Links a lift's guide block and nut, inside a tower, to a carriage plate outside. Datum: screw axis, height of the guide block's centre; y back, z up, in mm.

- Guide block face at y 17.5: 27 wide, M3 on 20 x 20, threads 3.5 deep. The yoke must stand square to it.
- Screw 8 in diameter. Nut body 20 x 20, its flange seated at z 42, M4 at x ±15. The nut mustn't be forced sideways.
- Carriage plate at y -29: M4 at x ±17.5, z -9 and 31; 4 mm dowels at z 11.
- The tower's front opening is 45.6 wide. A fixed shield, 26 wide, stands in its middle at y -25 to -23.5.
- Bottom buffer met at z -22.
- Sensor flag on the rear: M3 at x -17.5, z 19 and 32.
- A hand on the arm: 100 N down at y -174.
- 400 a year.

The shield leaves a 9.8 mm slot on each side, so two legs reach through, each 7.5 mm thick. They clear the shield by 0.75 mm and the opening's edge by 1.5 mm. Legs and body are one piece of milled 6061, 42.5 mm wide and 64 mm high, because block face, nut seat and plate face must agree.

The hand gives 19 N m at the guide block. Its upper M3 screws take about 260 N each. Their heads sit in deep counterbores that leave 7 mm of metal, so M3 x 10 screws use 3 mm of the block's threads.

A shoulder 3 mm high at the rear is pushed against the block's ground side during tightening and sets the yoke square. The nut's seat is 20.5 mm in diameter, which gives 0.25 mm of play all round. The nut finds the screw's axis over a full stroke and is then tightened. Below it a 10 mm bore lets the screw through.

The part in build123d (millimetres):

```python
"""Yoke. Joins the guide block and the nut; its legs pass through the tower's slots. Its shoulder is pushed against the block's ground side as the screws are tightened.
Here z is 0 at the yoke's underside, 22 mm below the guide block's centre, from which the brief measures."""

import math
from typing import NamedTuple
from build123d import *

UP = (0, 0, 1)
DOWN = (0, 0, -1)
FRONT = (0, -1, 0)
BACK = (0, 1, 0)
HANG = (Align.CENTER, Align.CENTER, Align.MAX)
CUT = Mode.SUBTRACT
PITCH = {2: 0.4, 2.5: 0.45, 3: 0.5, 4: 0.7, 5: 0.8}
CLEARANCE = {2: 2.4, 2.5: 2.9, 3: 3.4, 4: 4.5, 5: 5.5}
COUNTERBORE = {2: 4.3, 3: 6, 4: 7.6, 5: 9.5}
TIGHT = -0.02
SLIP = 0.03
EDGE = 0.5  # chamfer of milled edges
FLAG_T = 0.91
TOWER_X = 149
LIFT_DOWN = 87
BEAM_Y = 211
BEAM_D = 34.5
RAIL_SEAT = 1
BUFFER_H = 3
FLAG_PITCH = 13
SCREW_Y = 216
SPINE_Y = BEAM_Y + BEAM_D
Z_BLOCK = dict(w=27, top=13, bottom=3, length=45.4, across=20, along=20, thread=3.5)  # MGN12H
BLOCK_BACK = SPINE_Y - SCREW_Y
LOWER_Z = 107
LOWER_T = 12
UPPER_Z = 366
NUT_D = 20
NUT_L = 20
NUT_FLANGE_T = 5
NUT_CIRCLE = 30
YOKE_W, YOKE_H, YOKE_Z, YOKE_LEG, YOKE_FRONT, YOKE_BLOCK = 42.5, 64, LOWER_Z + LOWER_T + BUFFER_H + LIFT_DOWN, 7.5, -21, 22
YOKE_BACK, YOKE_SHOULDER_H = BLOCK_BACK + RAIL_SEAT - Z_BLOCK["top"], 3
Z_FLAG_X = -17.5
Z_FLAG_Z = 54
CARRIAGE_T = 8
CARRIAGE_BACK = 187
CARRIAGE_Z = 149
CARRIAGE_RECESS = 0.5
LEG_X = 17.5
LOWER_AT, UPPER_AT, YOKE_AT = (Pos(TOWER_X, SCREW_Y, z) for z in (LOWER_Z, UPPER_Z, YOKE_Z))
NUT_AT = YOKE_AT * Pos(0, 0, YOKE_H)
Z_FLAG_AT = YOKE_AT * Location(Plane((Z_FLAG_X, YOKE_BACK, Z_FLAG_Z), DOWN, BACK))
CARRIAGE_AT = Pos(TOWER_X, CARRIAGE_BACK, CARRIAGE_Z)


class Holes(NamedTuple):
    """A group of holes. kind: "clear" or "tap" for a screw of size d, "ream" or "drill" at diameter d. out: the way that their mouths face. sink: depth of a counterbore. lead: chamfer of the mouth."""

    kind: str
    d: float
    depth: float
    out: tuple
    points: list
    through: bool = True
    sink: float = 0
    lead: float = 0


def moved(at, point):
    return tuple(round(v, 4) for v in (at * Pos(*point)).position)


def turned(at, way):
    return tuple(round(v, 4) for v in Vector(moved(at, way)) - at.position)


def mating(holes, here, there, kind, depth, through=False, d=None):
    """The holes of the piece at there that go on where these holes of the piece at here end."""
    across = there.inverse() * here
    ends = [moved(across, Vector(p) - Vector(holes.out) * holes.depth) for p in holes.points]
    return Holes(kind, d or holes.d, depth, turned(across, holes.out), ends, through)


def grid(across, along, z=0, x=0, y=0):
    return [(x + i * along / 2, y + j * across / 2, z) for i in (-1, 1) for j in (-1, 1)]


FLAG_SCREWS = Holes("clear", 3, FLAG_T, UP, [(0, 0, FLAG_T), (FLAG_PITCH, 0, FLAG_T)])
NUT_SCREWS = Holes("clear", 4, NUT_FLANGE_T, UP, [(s * NUT_CIRCLE / 2, 0, NUT_FLANGE_T) for s in (-1, 1)])
YOKE_SCREWS = Holes("clear", 3, YOKE_BACK - YOKE_FRONT, FRONT, [(x, YOKE_FRONT, z) for x, z, _ in grid(Z_BLOCK["along"], Z_BLOCK["across"], y=YOKE_BLOCK)], sink=YOKE_BACK - YOKE_FRONT - 7)
CARRIAGE_FACE = CARRIAGE_RECESS - CARRIAGE_T
CARRIAGE_SCREWS = Holes("clear", 4, -CARRIAGE_FACE, FRONT, [(s * LEG_X, CARRIAGE_FACE, z) for s in (-1, 1) for z in (73, 113)], sink=4)
CARRIAGE_DOWELS = Holes("ream", 4 + SLIP, -CARRIAGE_FACE, FRONT, [(s * LEG_X, CARRIAGE_FACE, 93) for s in (-1, 1)])
YOKE_HOLES = [
    YOKE_SCREWS,
    mating(CARRIAGE_SCREWS, CARRIAGE_AT, YOKE_AT, "tap", 10),
    mating(CARRIAGE_DOWELS, CARRIAGE_AT, YOKE_AT, "ream", 7, d=4 + TIGHT),
    mating(NUT_SCREWS, NUT_AT, YOKE_AT, "tap", 8.5),
    mating(FLAG_SCREWS, Z_FLAG_AT, YOKE_AT, "tap", 6),
]


def rounded(corners):
    """For each corner (point, radius) of a line: where its arc starts, its middle, and where it ends."""
    arcs = []
    for k, (point, r) in enumerate(corners):
        a, b = ((corners[j % len(corners)][0] - point).normalized() for j in (k - 1, k + 1))
        half = math.radians(a.get_angle(b)) / 2
        reach = r / math.tan(half) if r else 0
        arcs.append((point + a * reach, point + (a + b).normalized() * (r / math.sin(half) - r) if r else point, point + b * reach))
    return arcs


def shape(*corners):
    """A flat face through corners (x, y) or (x, y, radius)."""
    if sum(a[0] * b[1] - a[1] * b[0] for a, b in zip(corners, corners[1:] + corners[:1])) < 0:
        corners = corners[::-1]
    arcs, edges = rounded([(Vector(*c[:2]), c[2] if len(c) > 2 else 0) for c in corners]), []
    for arc, following in zip(arcs, arcs[1:] + arcs[:1]):
        if (arc[0] - arc[2]).length > 1e-6:
            edges.append(Edge.make_three_point_arc(*arc))
        if (arc[2] - following[0]).length > 1e-6:
            edges.append(Edge.make_line(arc[2], following[0]))
    return Face(Wire(edges))


def oblong(x0, x1, y0, y1, r=0):
    return shape((x0, y0, r), (x1, y0, r), (x1, y1, r), (x0, y1, r))


def rise(face, z0, z1, taper=0, mode=Mode.ADD):
    """Extrudes a face in x and y from z0 to z1; with a taper it narrows toward z1."""
    extrude(Pos(0, 0, z0) * (face if z1 > z0 else -face), abs(z1 - z0), taper=taper, mode=mode)


def bore(*groups):
    for holes in groups:
        steps = [(CLEARANCE[holes.d] if holes.kind == "clear" else holes.d, holes.depth)]
        if holes.sink:
            steps.append((COUNTERBORE[holes.d], holes.sink))
        if holes.kind == "tap" and not holes.through:
            steps.append((holes.d - PITCH[holes.d], holes.depth + 3 * PITCH[holes.d]))
        with Locations(*[Plane(p, z_dir=holes.out) for p in holes.points]):
            for d, depth in steps:
                Cylinder(d / 2, depth, align=HANG, mode=CUT)
            if holes.lead:
                Cone(holes.d / 2, holes.d / 2 + holes.lead, holes.lead, align=HANG, mode=CUT)


def turn_profile(*corners, mode=Mode.ADD):
    """Revolves corners (radius, z) about z."""
    revolve(Plane.XZ * shape(*corners), Axis.Z, mode=mode)


SHOULDER_LEAD = 0.3  # chamfer of a shoulder that a guide block lies against
YOKE_WAY, NUT_SEAT, NUT_SEAT_Z = 10, NUT_D + 0.5, YOKE_H - NUT_L - 1  # the nut finds the screw's axis, and is tightened after a full stroke

legs, between = CARRIAGE_BACK - SCREW_Y, YOKE_W / 2 - YOKE_LEG
side, back = Z_BLOCK["w"] / 2, YOKE_BACK + YOKE_SHOULDER_H
with BuildPart() as yoke:
    rise(oblong(-YOKE_W / 2, YOKE_W / 2, legs, YOKE_BACK), 0, YOKE_H)
    rise(shape((side, YOKE_BACK), (side, back - SHOULDER_LEAD), (side + SHOULDER_LEAD, back), (YOKE_W / 2, back), (YOKE_W / 2, YOKE_BACK)), 0, YOKE_H)
    rise(oblong(-between, between, legs, YOKE_FRONT), 0, YOKE_H, mode=CUT)
    r, seat = NUT_SEAT / 2, NUT_SEAT_Z
    turn_profile((0, 0), (YOKE_WAY / 2, 0), (YOKE_WAY / 2, seat), (r, seat), (r, YOKE_H - EDGE), (r + EDGE, YOKE_H), (0, YOKE_H), mode=CUT)
    bore(*YOKE_HOLES)

result = yoke.part
```
